A toy robot car needs 40,000 wheel centres a year that push by hand onto a gearmotor's shaft and carry a rubber tyre. From the wheel's mid-plane, outward positive, the gearbox's 12 by 10 mm face lies at -7 mm, its 3.9 mm bush ends at -6.4 mm, and the 3 mm shaft, 2.5 mm over its flat, ends at +2.3 mm; the tyre is 20 mm wide with two beads of 28.2 mm bore, 12.6 mm apart, and a hollow between them. The wheel must carry 37 mN m at stall and 16 N of radial load, must not rub on the gearbox, and has to come off again without tools.

No screw and no tool means that the plastic itself must grip the shaft. ABS is springy enough for that and moulds cleanly.

The D bore is 0.08 mm smaller than the shaft. A slit 1 mm wide, opposite the flat, lets the 6 mm boss spring open, and the flat's side stays whole to carry the torque. At stall the flat sees about 37 / 0.75 = 50 N over half its width and 7.7 mm of length, a peak of roughly 12 MPa. A 1.2 mm web stops the shaft's end, which leaves the boss 1 mm clear of the gearbox's bush.

The inner side is a cup with a 1.6 mm wall, so the gearbox can reach 1.5 mm into it. Three ribs tie the boss to the wall.

Outside, a ridge 12.6 mm wide and 30.6 mm across fills the gap between the tyre's beads and stops them walking off. It is highest in the middle, where the mould parts. The inner rim has twelve teeth, and the face two shallow rings.

The model, in CadQuery:

```python
"""Hub."""

from math import radians, sin, sqrt, tan
import cadquery as cq

DRAFT = 0.6  # degrees, the usual draft of the moulded walls
LEAD_IN = 0.3
TRACK = 100
HUB_R, HUB_FACE, HUB_DISC, HUB_WALL = 14.5, 7.8, 1.8, 1.6
HUB_RINGS, HUB_SLIT_W, HUB_SLIT_R = (3.6, 11.5), 1, 8
RIDGE_R, RIDGE_W = 15.3, 12.6  # keeps the tyre's beads apart
HUB_TEETH, HUB_TOOTH_GAP, HUB_TOOTH_H, HUB_BACK, HUB_RIBS, HUB_RIB_H = 12, 3.6, 5, 8.5, 3, 4  # inner side
HUB_BOSS_R, HUB_GRIP = 3, 0.08  # the slit boss springs open on the shaft, by a strain of 0.8%
HUB_STOP, HUB_BOSS_GAP = 1.2, 1  # the shaft's end stops on a web in the bore, with the boss this far from the gearbox's bush
MOTOR_X = 43  # from the car's middle to the gearbox's face, which reaches into the hub
SHAFT_D = 3
SHAFT_FLAT = 2.5
SHAFT_L = 9.3
OUTPUT_BUSH_H = 0.6
RIB = 1.1


def d_section(plane, d, across):
    """The N20 shaft's section, with its flat toward -x."""
    flat = d / 2 - across
    half = sqrt((d / 2) ** 2 - flat**2)
    return plane.moveTo(flat, -half).threePointArc((d / 2, 0), (flat, half)).close()


HUB_BOSS_Z = MOTOR_X + OUTPUT_BUSH_H + HUB_BOSS_GAP - TRACK / 2
HUB_STOP_Z = MOTOR_X + SHAFT_L - TRACK / 2


def hub_bore(start, end, draft):
    """The D bore from the web to one end of the boss."""
    plane = cq.Workplane("XY", origin=(0, 0, start))
    return d_section(plane, SHAFT_D - HUB_GRIP, SHAFT_FLAT - HUB_GRIP).extrude(end - start, taper=-draft)


def hub_face_bore():
    return hub_bore(HUB_STOP_Z + HUB_STOP, HUB_FACE, DRAFT)


def make_hub():
    inner, under, lean = HUB_R - HUB_WALL, HUB_FACE - HUB_DISC, sin(radians(1))
    hub = (
        cq.Workplane("XZ")
        .polyline([
            (0, HUB_FACE), (HUB_R - 0.4, HUB_FACE), (HUB_R - 0.05, HUB_FACE - 0.4), (HUB_R, RIDGE_W / 2), (RIDGE_R - 0.5, RIDGE_W / 2),
            (RIDGE_R - 0.1, RIDGE_W / 2 - 0.5), (RIDGE_R, 0), (RIDGE_R - 0.1, 0.5 - RIDGE_W / 2), (RIDGE_R - 0.5, -RIDGE_W / 2),
            (HUB_R, -RIDGE_W / 2), (HUB_R - 0.05, 0.4 - HUB_BACK), (HUB_R - 0.4, -HUB_BACK), (inner + lean * (under + HUB_BACK), -HUB_BACK),
            (inner, under - 0.8), (inner - 0.8, under), (HUB_BOSS_R + 0.5, under), (HUB_BOSS_R, under - 0.5),
            (HUB_BOSS_R - lean * (under - HUB_BOSS_Z), HUB_BOSS_Z), (0, HUB_BOSS_Z),
        ])
        .close()
        .revolve(360, (0, 0, 0), (0, 1, 0))
    )
    gaps = (  # gaps between the teeth
        cq.Workplane("XY", origin=(0, 0, -HUB_BACK))
        .polarArray(HUB_R, 180 / HUB_TEETH, 360, HUB_TEETH)
        .rect(2 * HUB_WALL + 2, HUB_TOOTH_GAP)
        .extrude(HUB_TOOTH_H, taper=DRAFT)
    )
    ribs = (  # ribs
        cq.Workplane("XY", origin=(0, 0, under))
        .workplane(invert=True)
        .polarArray((HUB_BOSS_R + inner) / 2, 180 / HUB_RIBS, 360, HUB_RIBS)
        .rect(inner - HUB_BOSS_R + 1, RIB)
        .extrude(HUB_RIB_H, taper=DRAFT)
    )
    rings = (  # two shallow rings on the face
        cq.Workplane("XZ")
        .pushPoints([(r, HUB_FACE + 0.3) for r in HUB_RINGS])
        .circle(0.45)
        .revolve(360, (0, 0, 0), (0, 1, 0))
    )
    lead_in = cq.Solid.makeCone(SHAFT_D / 2 + LEAD_IN, SHAFT_D / 2 - LEAD_IN, 2 * LEAD_IN, cq.Vector(0, 0, HUB_BOSS_Z))

    # the slit, which also parts the web
    slit_l, slit_h = HUB_SLIT_R + SHAFT_FLAT - SHAFT_D / 2 - 0.2, HUB_FACE - HUB_BOSS_Z
    spread = 2 * slit_h * tan(radians(DRAFT))
    slit = (
        cq.Workplane("XY", origin=(HUB_SLIT_R - slit_l / 2, 0, HUB_FACE))
        .rect(slit_l, HUB_SLIT_W)
        .workplane(offset=-slit_h)
        .rect(slit_l + spread, HUB_SLIT_W + spread)
        .loft()
    )
    return (
        hub.cut(gaps)
        .union(ribs)
        .cut(rings)
        .cut(hub_bore(HUB_STOP_Z, HUB_BOSS_Z, 0))
        .cut(hub_face_bore())
        .cut(cq.Workplane(obj=lead_in))
        .cut(slit)
    )


result = make_hub()
```
